This part wraps the front and both sides of a portable fibre splicer, between its top deck and its base. Datum: x from the centre plane, y rearward, z from the ground, in mm.

- Deck above at z 93.5, screws at (±55.2,−35) and (±55.2,42).
- Base below at z 35, with a spigot 118.7 wide and 2 high that enters the part.
- Rear panel behind a stepped line (y,z): (46,35), (46.3,46), (50.3,47), (51,93.5). Its lip, 1.1 thick, laps 2 inside.
- Base and battery hang on 5 mm sleeves through both sides at y −51, z 40.5: 15 N each.
- Circuit board inside, to x ±58.6 at z 53.
- Splicing unit hung from the deck, reaching down through the part's top to z 92 at x ±56.5, y −19 to 31.
- Left side, y −39: DC socket, M12 with two flats 11 apart, z 69.5; USB plug 10.6 x 8.5, z 55.9; a cover flap 17.6 x 34.6 from z 50.2, tethered at z 82.
- Right side: label 61 x 29, centred at y 4.75, z 65.

Needed: 3,000 a year, for outdoor use.

A thin shell with openings on three sides, wanted by the thousand, is an injection moulding. PC-ABS is tough enough for site use and takes paint. It must be a flame-retardant grade, V-0, as the shell encloses live circuits next to a lithium battery.

The wall is 2.2 thick with 0.6° of draft. That little draft keeps the inside clear of the board, by about 0.6 at its edge. A flange turns in at the top, with round pads for the four deck screws.

The sleeve holes are 5.1, with 2.9 of wall below them. At 15 N the bearing pressure is 15 / (5 × 2.2) = 1.4 MPa, so the plain wall will do.

On the left, a recess 18 x 35 seats the flap. Its floor is upright while the wall leans, so it is 0.5 deep at the top and 0.9 at the bottom. The socket's hole has flats, which stop it turning as its nut is tightened. The USB opening is 11.2 x 9. The label lies in a shallow recess, where its edges are protected.

At the rear edge half the wall is cut away inside for the panel's lip, which covers most of the 0.5 seam.

The part in OpenSCAD (millimetres):

```openscad
// Body.

$fn = 96;
eps = 0.01;

WALL = 2.2;
TALL_DRAFT = 0.6;
BODY_X = 61.6;
FRONT = -58;
REAR = 63;
CORNER = 3.5;
WAIST = 35;
NECK = 93.5;
SEAM = [[46, WAIST], [46.3, 46], [50.3, 47], [51, NECK]];  // y, z
SEAM_LAP = 2;
LABEL = [-26, 35.5, 50, 80];  // y, y, z, z of the recess on the right
FLAP_Y = -39;
FLAP_W = 18;
FLAP_Z = [50, 85];
USB_Z = 55.9;
USB_HOLE = [11.2, 9];  // USB micro-B, whose plug's overmould is 10.6 x 8.5 at most
JACK_Z = 69.5;
JACK_D = 12;
JACK_AF = 11;
BODY_SCREWS = [[55.2, -35], [55.2, 42]];
SLEEVE_D = 5;
LOWER_SCREW = [-51, 40.5];

// Points of the right half, and their mirror images.
function both(points) = [each points, for (p = points) [-p.x, p.y]];

function wall_x(z) = BODY_X - (z - WAIST) * tan(TALL_DRAFT);

FLAP_X = -wall_x(FLAP_Z[1]) + 0.5;

// An outline in y and z, run along x.
module across(x0, x1) {
    translate([x0, 0, 0])
        rotate([90, 0, 90])
            linear_extrude(x1 - x0)
                children();
}

module rounded_rect(size, r) {
    offset(r) offset(delta = -r) square(size, center = true);
}

// The drafted outside, moved in by inset and lengthened downwards by below.
module sleeve(inset, below = 0) {
    r = CORNER - inset;
    h = NECK - inset - WAIST;
    hull()
        for (x = [-BODY_X + CORNER, BODY_X - CORNER], y = [FRONT + CORNER, REAR - CORNER])
            translate([x, y, WAIST - below])
                cylinder(
                    h = h + below,
                    r1 = r + below * tan(TALL_DRAFT),
                    r2 = r - h * tan(TALL_DRAFT)
                );
}

module behind_seam(gap) {
    across(-90, 90)
        polygon([
            [SEAM[0][0] + gap, WAIST - eps],
            for (p = SEAM) [p[0] + gap, p[1]],
            [SEAM[3][0] + gap, NECK + eps],
            [90, NECK + eps],
            [90, WAIST - eps]
        ]);
}

// The rear panel's lip, or with play the body's rebate for it.
module seam_lip(play) {
    low = SEAM[2][0] - SEAM_LAP - 2 * play;
    high = SEAM[3][0] - SEAM_LAP - 2 * play;
    top = NECK - WALL - 0.2 + 2 * play;
    bottom = SEAM[1][1] - 1;
    intersection() {
        sleeve(WALL / 2 - play / 2);
        across(-90, 90)
            polygon([[low, bottom], [high, top], [55, top], [55, bottom]]);
    }
}

// The opening in the top, which leaves the screws' bosses standing.
module opening() {
    difference() {
        translate([0, 2.5, NECK - 3])
            linear_extrude(3 + eps)
                rounded_rect([114, 112], 2);
        for (p = both(BODY_SCREWS))
            translate([p.x, p.y, NECK - 4])
                cylinder(h = 5, d = 8);
    }
}

module side_walls() {
    difference() {
        sleeve(0);
        sleeve(WALL, below = eps);
        opening();
        for (p = both(BODY_SCREWS))
            translate([p.x, p.y, NECK - WALL - eps])
                cylinder(h = WALL + 2 * eps, d = 3.2);
        across(-70, 70)
            translate(LOWER_SCREW) circle(d = SLEEVE_D + 0.1);
    }
}

module label() {
    across(wall_x(LABEL[3]) - 0.3, 63)
        translate([(LABEL[0] + LABEL[1]) / 2, (LABEL[2] + LABEL[3]) / 2])
            rounded_rect([LABEL[1] - LABEL[0], LABEL[3] - LABEL[2]], 1);
}

module flap() {
    across(-63, FLAP_X)
        translate([FLAP_Y, (FLAP_Z[0] + FLAP_Z[1]) / 2])
            rounded_rect([FLAP_W, FLAP_Z[1] - FLAP_Z[0]], 2);
}

module usb() {
    across(-63, -57)
        translate([FLAP_Y, USB_Z]) rounded_rect(USB_HOLE, 1);
}

module jack() {
    across(-63, -57)
        translate([FLAP_Y, JACK_Z])
            intersection() {
                circle(d = JACK_D + 0.2);
                square([JACK_D + 1, JACK_AF + 0.2], center = true);
            }
}

module flap_screw() {
    across(-63, -57)
        translate([FLAP_Y, FLAP_Z[1] - 3]) circle(d = 2.6);
}

module body() {
    difference() {
        side_walls();
        behind_seam(-0.25);
        seam_lip(0.1);
        label();
        flap();
        usb();
        jack();
        flap_screw();
    }
}

body();
```
